- Covers the foot of a terrarium's right side and turns the corner to a taller board in front.
- Heights are from the cabinet top; lengths from the front board's outer face.
- The side glass is flat and 316 mm long, starting at 4 mm.
- Front board: 3 mm thick, from 2 to 40 mm high, end cut at 45°.
- Rear board: 3 mm thick, from 5 to 24 mm high, end cut at 45°, outer face at 324 mm.
- Both stand 1 mm off the glass.
- The side view into the tank should stay open above 24 mm. Another trim higher up the tank wraps 30 mm round the same corner.
- Spills on the cabinet, damp air; handling loads only.
- Quantity: 1,000 a year, from a workshop with saws and a router.

Two neighbours of different height meet at this board, so it has to step. It is 38 mm high for the first 30 mm, where it closes the front board's corner and lines up with the trim above. Then it drops to 22 mm, so that the side glass stays in view.

The material is 3 mm wood-grain faced MDF. The strip is ripped to 38 mm and mitred at 45° at both ends, 324 mm long on the outer face, and the upper part is then routed away. The inside corner keeps a 2 mm radius from the cutter; a sharp one would need handwork.

The lower edge is 2 mm above the cabinet, clear of a thin spill, and the cut edges are varnished. Tape in the 1 mm gap to the glass holds the board, so the mitres take no load.

CAD program (CadQuery, mm):

```python
"""Base right, lying on its outer face.

X runs forward from the middle of its length, Y up from its lower edge, which is 2 mm above the cabinet.
"""

import cadquery as cq

TANK_D = 316
TRIM = 3
BASE_H, PLINTH_H = 38, 22  # at the front; along the sides
RETURN = 30  # the front trims wrap so far round the corners
TAPE = 1
STEP_R = 2  # the router's corner in the plinth's step
TRIM_D = TANK_D + 2 * (TAPE + TRIM)


def trim(length, height):
    """A mitred strip lying on its face."""
    return (
        cq.Workplane("XZ")
        .polyline([
            (-length / 2, 0),
            (length / 2, 0),
            (length / 2 - TRIM, TRIM),
            (-length / 2 + TRIM, TRIM),
        ])
        .close()
        .extrude(-height)
    )


def make_base_left():
    step = (
        cq.Workplane("XY")
        .box(TRIM_D, BASE_H, TRIM, centered=False)
        .edges("|Z")
        .fillet(STEP_R)
        .translate((RETURN - TRIM_D / 2, PLINTH_H, 0))
    )
    return trim(TRIM_D, BASE_H).cut(step)


result = make_base_left().mirror("YZ")
```
